This sheet fills the space between the solar cells and the white PET back of a flexible panel, and bonds the two.

- Datum: the cells' middle surface. The cells reach 0.1 mm behind it, and copper ribbons up to 0.5 mm.
- Keep at least 0.15 mm of insulation between ribbon and back.
- The whole panel may be 3 mm thick; the other plies take 1.4 mm: 0.7 mm of encapsulant in front of the datum, and a 0.35 mm PET skin on either side.
- Keep the cells midway between the two skins, on the neutral plane, where bending strains them least.
- Flat outline shared with all plies: 1,050 x 670 mm, corners R10. Nothing passes through to the back.
- Draw it flexed: the datum surface bowed to 440 mm radius over 976.5 mm of length, with straight ends of 55 mm (top) and 18.5 mm (bottom).
- It must flow round the copper under vacuum at 150 C, without pressing on 0.2 mm silicon, and stay soft from -30 to 80 C.
- 20,000 a year.

The sheet has to be filler, insulation and glue at once, so I choose a clear polyurethane grade that melts in the laminator. Once cool, it stays soft enough for the cells to move as the panel bends.

Thickness is the one size to settle. The ribbons reach 0.5 mm behind the datum, so 0.7 mm buries them and leaves 0.2 mm as insulation. It also matches the 0.7 mm in front, which keeps the cells midway between the skins. More would add mass and shift the cells off the neutral plane: each 0.1 mm over 0.70 m2 weighs about 85 g, and puts them 0.05 mm off the middle.

It is cut flat with a steel-rule die, to the common outline with R10 corners and no openings. The drawn shape follows the bow, with its front face on the cells' middle surface. Lying inside the curve, it is drawn slipping past its neighbours rather than compressed, so its bottom margin comes out slightly longer than 18.5 mm. Laid flat, all edges are flush again.

The model, in CadQuery:

```python
"""Rear encapsulant."""

from math import cos, sin
import cadquery as cq

WAFER = 156.75
GAP = 2
ROWS = 18
CUTS = 3
STRIP = WAFER / CUTS
PITCH = STRIP + GAP
FIELD = ROWS * PITCH
LENGTH, WIDTH, CORNER_R, TOP_MARGIN = 1050, 670, 10, 55
BOTTOM_MARGIN = LENGTH - FIELD - TOP_MARGIN
BOW_R = 440
BOW = FIELD / BOW_R  # radians
EVA_T = 0.7


def on_bow(along, height, past=0):
    """The (y, z) place so far along the bow and above the cells' middle surface, then straight on past it."""
    a = along / BOW_R
    r = BOW_R + height
    return r * sin(a) + past * cos(a), r * cos(a) - past * sin(a) - BOW_R


TOP, BOTTOM = FIELD / 2, -FIELD / 2
level = -EVA_T
thick = EVA_T

slip = BOW * (level + thick / 2)  # flat, all edges are flush; flexed, the sheets are drawn slipping, not stretching
bottom_margin = BOTTOM_MARGIN - slip

sheet = (
    cq.Workplane("YZ")
    .moveTo(*on_bow(BOTTOM, level, -bottom_margin))
    .lineTo(*on_bow(BOTTOM, level))
    .threePointArc(on_bow(0, level), on_bow(TOP, level))
    .lineTo(*on_bow(TOP, level, TOP_MARGIN))
    .lineTo(*on_bow(TOP, level + thick, TOP_MARGIN))
    .lineTo(*on_bow(TOP, level + thick))
    .threePointArc(on_bow(0, level + thick), on_bow(BOTTOM, level + thick))
    .lineTo(*on_bow(BOTTOM, level + thick, -bottom_margin))
    .close()
    .extrude(WIDTH / 2, both=True)
)

# the four corners are the only edges as short as the sheet is thick
result = sheet.edges().filter(lambda e: e.Length() < 2 * thick).fillet(CORNER_R)
```
